This live terminal joins a bare cable to a fuse blade at 200 A; 60,000 a year, at most 70 g each. Heights z are from the panel, x from the pole's centre.

- Blade: 28.6 mm high, 4.76 thick, flat against the terminal at x 2.1, lower edge at z 40.5. A contact strip opposite has its near face at x 6.9 there.
- Support: plastic at z 28 left of x −10; strip feet, top at z 29.8, right of it.
- From below at x −2.4: two M6 screws 20.4 mm apart, up to z 38.9, and midway a 3.85 mm pin up to z 32.5.
- Cable: up to 14.6 mm across, lying at x −14 on a floor at z 37.5. An 11/16-16 UN screw clamps it from above at 42.4 N·m, its point reaching z 39.2.
- Walls: 30.5 mm apart along the cable, and at x −29.4.

Cable pull is 2,200 N.

Cable and blade run the same way, so one extruded section can hold the cable's bore, the blade's face and its ledge. It is sawn to 30 mm, drilled, tapped and tin plated. At about 23 cm³ the piece weighs 62 g in aluminium; copper would weigh over 200 g.

The fin beside the blade is 6.5 mm thick: 195 mm², or 1.0 A/mm². Its back, at x −4.4, clears the rising cable screw by 0.9 mm. A chamfer at the top leads the blade in, and a relief in the ledge's corner lets the blade lie flat.

The bore is 16 mm. The roof above it is 6.5 mm thick, four threads, and takes about 12 kN from the screw. The drill stops 2.5 mm above the bore's floor and leaves the strands a round bed.

The M6 threads are 11.4 mm deep, so the screws engage about 9 mm and never bottom. A 1.8 mm rebate takes the strip feet.

The part in build123d (millimetres):

```python
"""Lug."""

from math import radians, tan
from build123d import *

draft = 0.5
deck = 28
screw_x = -2.4
screw_pitch = 20.4
pip_hole = 4
pip_depth = 4
lug_l, lug_left, lug_top = 30, -28.5, 60
fin_left, face_x, fin_top, lead_w, lead_h = -4.4, 2.1, 71, 1.6, 4
wire_x, wire_z, wire_d = -14, 45.5, 16  # 6 AWG to 250 kcmil
ledge_x, ledge_z, relief, rebate_x = 5.6, 40.5, 1.2, -10
thread_d = 17.46
thread_drill = 15.9
thread_end, drill_end = 42.4, 40  # the drill stops short and leaves the cable its round bed
m6, m6_drill, m6_depth, m6_drill_depth, drill_point = 6, 5, 11.4, 13.2, 140
jaw_t = 0.8
spring_t = 1
lug_seat = deck + spring_t + jaw_t
standing = (Align.CENTER, Align.CENTER, Align.MIN)
screw_ys = (-screw_pitch / 2, screw_pitch / 2)


def lean(rise, angle=draft):
    return rise * tan(radians(angle))


lug_outline = [(lug_left, deck, 1), (rebate_x, deck, 0.5), (rebate_x, lug_seat, 0.4), (ledge_x, lug_seat, 1),
               (ledge_x, ledge_z, 0.5), (face_x + relief, ledge_z, 0.4), (face_x + relief, ledge_z - relief, 0.4),
               (face_x, ledge_z - relief, 0.4), (face_x, fin_top - lead_h, 5), (face_x - lead_w, fin_top, 1),
               (fin_left, fin_top, 0.5), (fin_left, lug_top, 0.4), (lug_left, lug_top, 1)]


def lug_section():
    with BuildSketch() as section:
        Polygon(*[(x, z) for x, z, _ in lug_outline], align=None)
        for x, z, r in lug_outline:
            fillet(section.vertices().sort_by_distance((x, z, 0))[0], r)
        with Locations((wire_x, wire_z)):
            Circle(wire_d / 2, mode=Mode.SUBTRACT)
    return section.sketch


def tapped(d, depth, drill, drill_depth, angle=180):
    """The room of a blind tapped hole, down from z = 0."""
    point = lean(drill / 2, 90 - angle / 2)
    with BuildPart() as hole:
        with BuildSketch(Plane.XZ):
            Polygon((0, 0), (0, -drill_depth - point), (drill / 2, -drill_depth), (drill / 2, -depth), (d / 2, -depth), (d / 2, 0), align=None)
        revolve()
    return hole.part


with BuildPart() as lug:
    with BuildSketch(Plane.XZ):
        add(lug_section())
    extrude(amount=lug_l / 2, both=True)
    # Tapped holes for the wire screw and the terminal screws, and the pip's hole
    with Locations((wire_x, 0, lug_top)):
        add(tapped(thread_d, lug_top - thread_end, thread_drill, lug_top - drill_end), mode=Mode.SUBTRACT)
    with Locations(*[Location((screw_x, y, lug_seat), (180, 0, 0)) for y in screw_ys]):
        add(tapped(m6, m6_depth, m6_drill, m6_drill_depth, drill_point), mode=Mode.SUBTRACT)
    with Locations((screw_x, 0, lug_seat)):
        Cylinder(pip_hole / 2, pip_depth, align=standing, mode=Mode.SUBTRACT)

result = lug.part
```
